- Job: the upright core of a five-tine scrap grapple. It ties the cylinders' upper mounts to the tine pivots.
- Datum: lower end and axis. A bottom plate is welded on at 0, a top plate at 968 mm.
- Five pivot bosses, 72° apart, are welded on from 0 to 250 mm. Their closed hollows, floor at 20 mm, must breathe and drain inward.
- Cylinder lugs are welded on from 828 to about 950 mm, midway between the bosses.
- Load: each cylinder pushes up to 191 kN or pulls 93 kN, on a line through radius 238 mm at height 900 mm that leans outward by up to 18° going down. Three neighbours may push alone.
- An oil swivel 140 mm across hangs inside. Above each boss, two 22 mm fittings pass out at 903 and 943 mm, and float by 2 mm.
- Outside, hose elbows come within 158 mm of the axis.
- Wet, dirty scrap yard; 150 a year.

The part is a plain length with welds at both ends and all round, so I saw it from S355 pipe, 273 × 20 mm, 968 mm long. A rounder 270 mm would miss the pipe by 3 mm: it is no standard outside diameter, and the nearest is 273 mm. I ask the designers of the bosses and the lugs to suit their saddles and backs to the pipe's outside radius of 136.5 mm, which is 1.5 mm further out than for 270 mm.

Bending decides the section. Just above the bosses a leaning cylinder acts about 430 mm from the axis. Three neighbours at 191 kN give about 133 kNm and 544 kN of pull. In a 273 × 20 mm tube that is about 176 MPa. A 10 mm wall would reach about 320 MPa, with nothing left for the welds. The outside radius of 136.5 mm stays 21.5 mm clear of the elbows, and the 233 mm bore leaves 46.5 mm round the swivel.

Ten 30 mm holes let the fittings out with 4 mm all round, twice their float. Five 6 mm holes centred at 23 mm start level with the floors of the bosses' hollows, so water drains fully.

The model, in CadQuery:

```python
"""Column tube."""

import cadquery as cq

TINES = 5
PITCH = 360 / TINES
VENT_D = 6
TUBE_D, TUBE_WALL = 273, 20  # a standard pipe; it takes the push and pull of all five cylinders
TUBE_Z = (430, 1398)
OUTLET_HOLE = 30
BOSS_WALL = 20
GALLERIES = (1333, 1373)

TUBE_R = TUBE_D / 2
HALF_PITCH = PITCH / 2
OUTLET_AZIMUTHS = [HALF_PITCH + k * PITCH for k in range(TINES)]  # the middle of each boss

outlet_holes = (
    cq.Workplane("YZ")
    .pushPoints([(0, z - TUBE_Z[0]) for z in GALLERIES])
    .circle(OUTLET_HOLE / 2)
    .extrude(TUBE_D)
)
# each boss's hollow breathes and drains into the tube
boss_vent = (
    cq.Workplane("YZ")
    .center(0, BOSS_WALL + VENT_D / 2)
    .circle(VENT_D / 2)
    .extrude(TUBE_D)
)

tube = (
    cq.Workplane("XY")
    .circle(TUBE_R)
    .circle(TUBE_R - TUBE_WALL)
    .extrude(TUBE_Z[1] - TUBE_Z[0])
)
for a in OUTLET_AZIMUTHS:
    tube = tube.cut(outlet_holes.rotate((0, 0, 0), (0, 0, 1), a))
    tube = tube.cut(boss_vent.rotate((0, 0, 0), (0, 0, 1), a))

result = tube
```
